Two of these, turned 180° to each other, hold an upright LED board inside a signal light's lens and must let its light out. Heights count from the light's lower joint.

The board is 50 mm wide and 1.6 mm thick, on the axis, with 2.7 mm holes 19 mm each side at 43 mm. Contact springs hang from it down to 4.5 mm, within 2.1 mm of its face, and need guarding.

The lens bore is at least 60.2 mm at 22 to 24 mm. Its deck lies from 61 to 63 mm, with windows 8.4 mm wide whose outer edges are 6.1 mm from the board's middle plane. Two lens ribs, beyond 28 mm radius at 25 and 205°, end at 22 mm and turn the carrier.

When the light locks, the carrier must click past ribs in the part below: 27 mm radius, 1 to 3 mm high, at 13 and 193°. Up to +60 °C; 120,000 halves a year.

Clear PC lets the light through and bears the bending of snaps. At 120,000 a year, one shape for both halves needs only one straight-pull mould, so each half has one peg and one bored boss, and a latch that reaches round its partner.

The 2.5 mm peg passes the board's hole into the other half. The bosses seat the board on both faces.

A hook 8 mm wide and 12 mm long snaps over the lens's deck. It bends by about 0.8 mm: 1.5 × 1.5 × 0.8 / 12² = 1.3% strain.

The floor, 59.8 mm across, centres the carrier in the bore. A step in it meets the lens's rib, so the turning force enters near the detent finger and not at the far end. The finger hangs from the floor to 1.5 mm height, tapers in width and thickness, and gives about 0.8 mm at the click. A thin wall in front of the springs guards them.

The part in CadQuery (millimetres):

```python
"""Carrier half. Two like halves latch together round the board; this one lies on the +y side."""

import cadquery as cq

PITCH = 62
LENS_R = 32.5
DECK_Z, DECK_TOP = -1, 1
DETENT_TOP = 3
FINGER_Z, FINGER_W, CLICK_W = 1.5, 9, 3  # a finger tapers to its tip, and its edges are bevelled
BOARD_T = 1.6
BOARD_HALF = 25
FIT = 0.15
FUNNEL = 0.7
TAB_X = 7
LINES_X = (-22, -16, -10, 10, 16, 22)  # the common, then lines 1 to 5
STRIP_T = 0.3
CONTACT_Z = 6
SHELL_Y, SHELL_T = 4.5, 1.5
SHELL_X = BOARD_HALF + 0.2 + SHELL_T
FLOOR_R, FLOOR_Z, FLOOR_T = 29.9, 22, 2
DRIVE_ANGLE = 25
DRIVE_R = 28
PEG_X, PEG_Z, PEG_D, PEG_HOLE = 19, 43, 2.5, 2.7
LATCH_Z, LATCH_W, LATCH_T, LATCH_BITE, LATCH_GAP = 31, 5, 1.2, 0.7, 0.3  # reaches round the other half
HOOK_W, HOOK_L, BARB = 8, 12, 0.9
FINGER_ROOT, CARRIER_FINGER = 15, ((25.2, 27.4), (25.7, 27.35))  # inner and outer face at root and tip; it gives 0.8 mm


def finger(top, faces):
    """A detent finger that hangs from this height, at +x."""
    root, tip = faces
    sections = []
    for z, width, (inner, outer) in ((top, FINGER_W, root), (DETENT_TOP + 0.5, CLICK_W, tip), (FINGER_Z, CLICK_W, tip)):
        side = [(inner + 0.05, width / 2), (inner + 0.4, width / 2), (outer - 0.05, width / 4)]
        outline = [(outer, 0), *side[::-1], (inner, 0), *[(x, -y) for x, y in side]]
        sections.append(cq.Wire.makePolygon([cq.Vector(x, y, z) for x, y in outline], close=True))
    return cq.Workplane(obj=cq.Solid.makeLoft(sections, True))


back, top, face = SHELL_Y + SHELL_T, PITCH + DECK_Z, BOARD_T / 2
root, half, catch = SHELL_X - SHELL_T, SHELL_X, PITCH + DECK_TOP + 0.25
arm, reach = half + FIT, -back - LATCH_GAP
inner = cq.Plane.named("XZ", (0, SHELL_Y, 0))
leaf = finger(FINGER_ROOT, CARRIER_FINGER).translate((0, SHELL_Y, 0))


def plate(x, z, width, height):
    """A plate as thick as the back wall, with the middle of its lower edge at x, z."""
    return cq.Workplane(inner).center(x, z + height / 2).rect(width, height).extrude(-SHELL_T)


# the mould reaches the latch's barb through it
window = plate(root + SHELL_T / 2 + FIT, LATCH_Z - LATCH_W / 2, SHELL_T + 2 * FIT, LATCH_W)

# floor
shell = (
    cq.Workplane("YZ")
    .polyline([(SHELL_Y, FLOOR_Z), (LENS_R, FLOOR_Z + 0.3), (LENS_R, FLOOR_Z + FLOOR_T - 0.3), (SHELL_Y, FLOOR_Z + FLOOR_T)])
    .close()
    .extrude(LENS_R, both=True)
    .intersect(cq.Workplane("XY").circle(FLOOR_R).extrude(top))
)

# the step for the drive rib, with a lead-in
step = (
    cq.Workplane("YZ", origin=(DRIVE_R, 0, FLOOR_Z))
    .polyline([(0, 0), (FLOOR_R, 0), (FLOOR_R, FLOOR_T), (-FUNNEL, FLOOR_T), (0, FLOOR_T - FUNNEL)])
    .close()
    .extrude(FLOOR_R - DRIVE_R)
    .rotate((0, 0, 0), (0, 0, 1), DRIVE_ANGLE)
)
shell = shell.cut(step)

# back wall, hook arm, the latch's ear, the guard over the springs and its web to the finger
guard = plate(LINES_X[4], CONTACT_Z - 2, BOARD_HALF - TAB_X - 2, FLOOR_Z).edges("|Y").fillet(2)
wall = (
    plate(0, FLOOR_Z, 2 * half, top - FLOOR_Z)
    .cut(plate(0, catch - HOOK_L, HOOK_W + 3, HOOK_L))
    .union(plate(0, catch - HOOK_L, HOOK_W, HOOK_L))
    .union(plate(half, LATCH_Z - LATCH_W, 2 * (LATCH_T + 2 * FIT), 2 * LATCH_W))
    .cut(window)
    .union(guard)
    .union(plate((LINES_X[4] + half) / 2, FINGER_ROOT, half - LINES_X[4], FLOOR_Z - FINGER_ROOT))
)
shell = shell.union(wall)

# barb
barb = (
    cq.Workplane("YZ")
    .polyline([(SHELL_Y, catch), (back + BARB, catch), (back + BARB, catch + 0.5), (back - 0.4, catch + 3.2), (SHELL_Y, catch + 3.2)])
    .close()
    .extrude(HOOK_W / 2, both=True)
)
shell = shell.union(barb)

# side walls, the one at +x parted by the window
for side, low, high in ((-1, FLOOR_Z, top), (1, FLOOR_Z, LATCH_Z - LATCH_W / 2), (1, LATCH_Z + LATCH_W / 2, top)):
    shell = shell.union(
        cq.Workplane(inner)
        .center(side * (half - SHELL_T / 2), (low + high) / 2)
        .rect(SHELL_T, high - low)
        .extrude(SHELL_Y, taper=0.6)
    )

# latch
latch = (
    cq.Workplane("XY", origin=(0, 0, LATCH_Z))
    .polyline([
        (arm + FIT, back), (arm, reach), (half - LATCH_BITE, reach), (half - LATCH_BITE + 0.02, reach - 0.5), (arm + 0.3, reach - 2.4),
        (arm + LATCH_T - 0.03, reach - 2.4), (arm + LATCH_T + FIT, SHELL_Y), (arm + LATCH_T + FIT, back),
    ])
    .close()
    .extrude(LATCH_W / 2, both=True)
)
shell = shell.union(latch)

# the floor's edge backs the feet of the springs
shell = shell.union(
    cq.Workplane(inner)
    .center(0, FLOOR_Z + FLOOR_T / 2)
    .rect(2 * half - SHELL_T, FLOOR_T)
    .extrude(SHELL_Y - face - STRIP_T - 0.2, taper=0.6)
)

# the detent finger, whose root runs up into the floor
shell = shell.union(leaf.faces(">Z").wires().toPending().extrude(FLOOR_Z + 1 - FINGER_ROOT))

# bosses that seat the board
for x in (PEG_X, -PEG_X):
    shell = shell.union(cq.Workplane(inner).center(x, PEG_Z).circle(PEG_D).extrude(SHELL_Y - face, taper=1))

# the peg locates the board and the other half
peg = cq.Solid.makeCone(PEG_D / 2, PEG_D / 2 - 0.06, BOARD_T + 3, cq.Vector(PEG_X, face, PEG_Z), cq.Vector(0, -1, 0))
shell = shell.union(cq.Workplane(obj=peg))

for x, bore, depth in ((PEG_X, PEG_D, SHELL_Y - face), (-PEG_X, PEG_HOLE, back - face)):  # one boss is cored, the other takes a peg
    shell = shell.cut(cq.Workplane("XZ", origin=(x, back, PEG_Z)).circle(bore / 2).extrude(depth))

result = shell
```
